Three push keys sit on top of a small desk device and work three switches below. Datum: middle of the case's front seam, x across, y back, z up, in mm.

1. Holes: 6.3 across at x 0 and ±9.3, y 8. The top wall lies between z 20.3 and 22.3.
2. Switches: plunger tops at z 18.69, y 7.7; 2.2 N, 0.3 travel. Each is pressed through a soft disc, 3.9 across and 3 thick, carried in the key.
3. Stops, reached when a key is flush after 0.9 of stroke: a board edge at z 18.13, y 5.9 to 6.9, and a rib 1 wide with its top at z 17.3, from y 10.5 back.
4. Fixing: two 1.4 screws at (±4.65, 16.2), driven back into bosses that end at y 18.6. An antenna film above has its face at z 19.86.
5. A slap of 30 N; click under 3 N.
6. 10,000 sets a year.

One ABS moulding makes all three keys and their return springs, so besides the soft discs only two screws are left to fit.

The springs decide the shape. Between key and fixing there is 5.9 mm. The switch is pressed 9.7 mm from the fixing, 3.8 mm beyond the end of such an arm. A straight arm 0.9 mm thick would strain 3 x 0.9 x 0.9 x 9.7 / (2 x (9.7³ - 3.8³)) = 1.4 % at full stroke, or about 32 MPa, too much for ABS that is bent at every press. Each arm is therefore folded into three bars of 1.05 x 0.9 mm, which also let the cap sink level or tilted.

The caps are 5.8 mm across, at rest at least 0.25 clear of their holes, and a 7 mm flange keeps them in. At full stroke the tilted cap leans 0.3 forward and just brushes the front of its hole; the soft arm gives way there. A 3.8 mm bore grips the soft disc. The underside slopes 5.3°, so the tilted cap lands nearly flat on the board's edge. A heel behind the bore ends 0.6 above the rib and stops the cap from tipping back under a slap.

The screw slots are open downward, and two pads against the film set the height. Shallow signs, 0.1 mm deep, tell the keys apart.

The model, in FreeCAD:

```python
"""Key strip."""

import math
import FreeCAD as App
import Part
from FreeCAD import Vector

WIDTH = 50
HEIGHT = 45
WALL = 2
DRAFT = 1.5  # textured faces
RIB_DRAFT = 1
SLOPE = math.tan(math.radians(DRAFT))
ROOT_RADIUS = 0.4
CLEAR_D = 1.6
ANTENNA_T = 0.15
KEY_PITCH = 9.3
KEY_Y = 8
KEY_D = 5.8
KEY_PROUD = 0.9
KEY_EDGE = 0.4
SIGN_SIZE, SIGN_STROKE, SIGN_LINE, SIGN_DEPTH = 2.8, 1.8, 0.4, 0.1
KEYS_X = (-KEY_PITCH, 0, KEY_PITCH)
KEY_TOP = HEIGHT / 2 - SLOPE * KEY_Y + KEY_PROUD
KEY_FOOT, KEY_RAMP = 18.7, math.tan(math.radians(5.3))
FLANGE_D, FLANGE_T, CAP_BORE, CAP_ROOF = 7, 1.5, 3.8, 1.4
ARM_TOP, ARM_T, ARM_ROOT_Y, ARM_GAP, ARM_FILLET, ARM_HANDS = 19.6, 0.9, 17.4, 0.75, 0.35, (-1, 1, 1)
ARM_W, ARM_REACH, LUG, LUG_Y = 1.05, 4.25, (1.9, 1.4), 8.9
HEEL = (2, 1.1, ARM_FILLET)
HEEL_Y = 10.75
HEEL_Z = 17.9
WEB_W, WEB_T, WEB_H, WEB_PAD_W = 13.4, 1.2, 3.8, 2
KEY_SCREWS = [(x, 16.2) for x in (-KEY_PITCH / 2, KEY_PITCH / 2)]
RAMP_Y = KEY_Y + FLANGE_D / 2


def edges_at(shape, z):
    """The edges that lie wholly at that height."""
    return [e for e in shape.Edges if all(abs(p.z - z) < 1e-4 for p in e.discretize(3))]


def drafted_disc(diameter, height, draft):
    """A round boss on the foot of a cap at x = 0, narrower toward its top."""
    radius = diameter / 2
    return Part.makeCone(radius, radius - height * math.tan(math.radians(draft)), height, Vector(0, KEY_Y, KEY_FOOT))


def rounded_outline(corners, z):
    """A closed wire at height z through square corners, each given as (x, y, radius)."""
    points = [Vector(x, y, z) for x, y, _ in corners]
    bends = []
    for k, (_, _, radius) in enumerate(corners):
        p = points[k]
        before = (points[k - 1] - p).normalize()
        after = (points[(k + 1) % len(points)] - p).normalize()
        middle = p + (before + after) * (radius * (1 - math.sqrt(0.5)))
        bends.append((p + before * radius, middle, p + after * radius))
    edges = []
    for k, (start, middle, end) in enumerate(bends):
        edges.append(Part.LineSegment(bends[k - 1][2], start).toShape())
        if corners[k][2] > 0:
            edges.append(Part.Arc(start, middle, end).toShape())
    return Part.Wire(edges)


def key_ramp():
    """The wedge that is cut from under the caps: it leads the switches in, and lands flat on the board's edge"""
    x = -WIDTH / 2
    profile = Part.makePolygon([
        Vector(x, 0, KEY_FOOT),
        Vector(x, RAMP_Y, KEY_FOOT),
        Vector(x, 0, KEY_FOOT + KEY_RAMP * RAMP_Y),
        Vector(x, 0, KEY_FOOT),
    ])
    return Part.Face(profile).extrude(Vector(WIDTH, 0, 0))


def key_arm(hand):
    """A cap's folded arm: a lug at its side, three bars to and fro behind it, and a post over a screw. It lets the cap sink level or tilted"""
    out, turn, lug = ARM_REACH, ARM_REACH - ARM_W, ARM_REACH - LUG[0]
    first, second, third = (ARM_ROOT_Y - k * (ARM_W + ARM_GAP) for k in (3, 2, 1))
    corners = [(-out, ARM_ROOT_Y), (-out, third), (turn, third), (turn, second + ARM_W), (-out, second + ARM_W), (-out, first),
               (turn, first), (turn, LUG_Y + LUG[1]), (lug, LUG_Y + LUG[1]), (lug, LUG_Y), (out, LUG_Y), (out, first + ARM_W),
               (-turn, first + ARM_W), (-turn, second), (out, second), (out, third + ARM_W), (-turn, third + ARM_W), (-turn, ARM_ROOT_Y)]
    return [(hand * x, y) for x, y in corners][::hand]


def under_top(y):
    """Height of the top wall's inner face."""
    return HEIGHT / 2 - WALL - SLOPE * y


# Caps
cap = drafted_disc(KEY_D, KEY_TOP - KEY_FOOT, RIB_DRAFT / 2)
cap = cap.makeFillet(KEY_EDGE, edges_at(cap, KEY_TOP))

# Sunk signs: a bar, a pair of strokes and a ring
sign_z = KEY_TOP - SIGN_DEPTH
bar = Part.makeBox(SIGN_SIZE, SIGN_LINE, SIGN_DEPTH, Vector(-SIGN_SIZE / 2, KEY_Y - SIGN_LINE / 2, sign_z))
strokes = Part.makeCompound([
    Part.makeBox(SIGN_LINE, SIGN_STROKE, SIGN_DEPTH, Vector(x, KEY_Y - SIGN_STROKE / 2, sign_z))
    for x in (-SIGN_SIZE / 2, SIGN_SIZE / 2 - SIGN_LINE)
])
ring = Part.makeCylinder(SIGN_SIZE / 2, SIGN_DEPTH, Vector(0, KEY_Y, sign_z)).cut(
    Part.makeCylinder(SIGN_SIZE / 2 - SIGN_LINE, SIGN_DEPTH, Vector(0, KEY_Y, sign_z)))
caps = [cap.cut(sign) for sign in (bar, strokes, ring)]

# Flanges
flange = drafted_disc(FLANGE_D, FLANGE_T, RIB_DRAFT)
caps = [c.fuse(flange).removeSplitter() for c in caps]
caps = [c.makeFillet(ROOT_RADIUS / 2, [e for e in edges_at(c, KEY_FOOT + FLANGE_T) if e.Length < math.pi * KEY_D])
        for c in caps]

# The caps are cored out for their buffers
core = drafted_disc(CAP_BORE, KEY_TOP - KEY_FOOT - CAP_ROOF, RIB_DRAFT / 2)
ramp = key_ramp()
caps = [c.cut(core).cut(ramp).translated(Vector(x, 0, 0)) for x, c in zip(KEYS_X, caps)]

# Spring arms, and the bar that ties them
corners = [(-WEB_W / 2, ARM_ROOT_Y, 0)]
for x, hand in zip(KEYS_X, ARM_HANDS):
    corners += [(x + px, py, ARM_FILLET) for px, py in key_arm(hand)]
corners += [(WEB_W / 2, ARM_ROOT_Y, 0), (WEB_W / 2, ARM_ROOT_Y + WEB_T, 0), (-WEB_W / 2, ARM_ROOT_Y + WEB_T, 0)]
arms = Part.Face(rounded_outline(corners, ARM_TOP - ARM_T)).extrude(Vector(0, 0, ARM_T))

# A heel behind each soft disc lands on the rib below it, so that the cap cannot tip back over the board's edge
sections = []
for z in (ARM_TOP, HEEL_Z):
    inset = (ARM_TOP - z) * math.tan(math.radians(RIB_DRAFT))
    dx, dy, radius = HEEL[0] / 2 - inset, HEEL[1] / 2 - inset, HEEL[2] - inset
    sections.append(rounded_outline([
        (-dx, HEEL_Y - dy, radius),
        (dx, HEEL_Y - dy, radius),
        (dx, HEEL_Y + dy, radius),
        (-dx, HEEL_Y + dy, radius),
    ], z))
heel = Part.makeLoft(sections, True, True)
heels = [heel.translated(Vector(x, 0, 0)) for x in KEYS_X]

# Web with two screw slots, open downward, and two pads that set its height under the antenna's film
web = Part.makeBox(WEB_W, WEB_T, WEB_H, Vector(-WEB_W / 2, ARM_ROOT_Y, KEY_FOOT - WEB_H))
pads = []
for x, z in KEY_SCREWS:
    left, right = x - CLEAR_D / 2, x + CLEAR_D / 2
    arc = Part.Arc(Vector(left, ARM_ROOT_Y, z), Vector(x, ARM_ROOT_Y, z + CLEAR_D / 2), Vector(right, ARM_ROOT_Y, z)).toShape()
    sides = Part.makePolygon([
        Vector(right, ARM_ROOT_Y, z),
        Vector(right, ARM_ROOT_Y, z - WEB_H),
        Vector(left, ARM_ROOT_Y, z - WEB_H),
        Vector(left, ARM_ROOT_Y, z),
    ])
    slot = Part.Face(Part.Wire([arc] + sides.Edges)).extrude(Vector(0, WEB_T, 0))
    web = web.cut(slot)
    pad_top = under_top(ARM_ROOT_Y + WEB_T) - ANTENNA_T
    pads.append(Part.makeBox(WEB_PAD_W, WEB_T, ARM_T, Vector(x - WEB_PAD_W / 2, ARM_ROOT_Y, pad_top - ARM_T)))

strip = arms.multiFuse(caps + heels + [web] + pads).removeSplitter()

result = strip
Part.show(result)
```
